Axle for the small tail wheel of a robotic lawn mower. It stays still while the wheel turns on it, and must come out for cleaning.

Measured from the outer face of one fork cheek:
- cheeks from 0 to 4.4 mm and from 39.6 to 44 mm, each with a 6.15 mm hole;
- between them a plastic wheel, hub from 4.9 to 39.1 mm, with a bore of 6.2 mm in its middle widening to 6.5 mm at the ends;
- wheel radius 30 mm.

The wheel puts 88 N upward on the pin, with 53 N sideways at its tread. The pin must not wander out either way. It runs in wet grass and grit with no lubricant. 30,000 are needed a year.

The wheel's bore is tightest in its middle, so I take the load there. Between cheek centres 39.6 mm apart it bends the pin with 88 × 39.6 / 4 = 870 N mm. The side load tips the wheel with 53 × 30 = 1,590 N mm, of which half at most adds to that. On a 6 mm pin the sum gives 79 MPa, well within stainless 304. The steel also stays smooth in the wet, which spares the plastic bore.

A head, 10 mm across and 2 mm high, stops the pin at one cheek. At the other a groove of 5 mm diameter begins at 44.2 mm and takes a snap-on clip, leaving 0.2 mm of end play. The owner can pull the clip and slide the pin out.

The pin is 47 mm long under its head, so 2 mm of metal stands behind the groove. Head and shank are formed in one blow from wire and the groove is rolled, so nothing is turned.

The model, in CadQuery:

```python
"""Caster pin."""

import cadquery as cq

CASTER_PIN_D = 6
FORK_W = 44

PIN_GROOVE = (5, FORK_W + 0.2, 0.75)
PIN_HEAD_R = 5
PIN_HEAD_H = 2
PIN_L = FORK_W + 3
PIN_PROFILE = [
    (0, -PIN_HEAD_H),
    (PIN_HEAD_R - 0.6, -PIN_HEAD_H),
    (PIN_HEAD_R, 0.6 - PIN_HEAD_H),
    (PIN_HEAD_R, 0),
    (CASTER_PIN_D / 2, 0),
    (CASTER_PIN_D / 2, PIN_L - 0.5),
    (CASTER_PIN_D / 2 - 0.5, PIN_L),
    (0, PIN_L),
]

d, z, width = PIN_GROOVE
pin = cq.Workplane("XZ").polyline(PIN_PROFILE).close().revolve(360, (0, 0, 0), (0, 1, 0))
groove = (
    cq.Workplane("XZ")
    .moveTo(d / 2, z)
    .rect(d / 2, width, centered=False)
    .revolve(360, (0, 0, 0), (0, 1, 0))
)

result = pin.cut(groove)
```
